Two places in a small flying toy bring metal close to a soft lithium pouch cell, and the pouch must not be rubbed through. I'd like one part number for both, so the need is 1,000,000 a year.

Take the cell's flank as zero for the first. A steel spindle, 2 mm across, stands 0.9 mm away, upright along the full 11 mm height of the cell, and the cell circles it at 2,350 rpm.

Take the cell's top as zero for the second. The metal shell of a charging socket, 7.5 mm wide and 5 mm long, hangs 0.65 mm above. It covers only the last 2.2 mm of the cell's length. A round wall of 12.75 mm radius limits the room there; the socket's inner end is 8.3 mm from its centre.

The cell may swell or shift a little. Assembly is by hand.

Both gaps are under a millimetre, so the guard has to be a film. PET is hard to rub through and insulates. At 0.25 mm it leaves 0.65 mm to the spindle and 0.4 mm between socket and cell, room for slight swelling.

One rectangle of 4 × 10.5 mm does both jobs. Upright on the cell's flank, it covers nearly all of the 11 mm height and is twice as wide as the spindle. Laid across under the socket, it overlaps the 7.5 mm shell on both sides, and its 4 mm cover the strip where socket and cell overlap. The 1 mm corners help it clear the round wall there and resist peeling.

It is die cut from self-adhesive film, so it needs no other fixing and a worker can place it by hand.

CAD program (build123d, mm):

```python
"""Cell shield."""

from build123d import *

pad_corner = 1
shield_w, shield_h, shield_t = 4, 10.5, 0.25  # two films keep the pouch from the spindle and from the socket's shell

with BuildPart() as shield:
    with BuildSketch():
        RectangleRounded(shield_w, shield_h, pad_corner)
    extrude(amount=shield_t)

result = shield.part
```
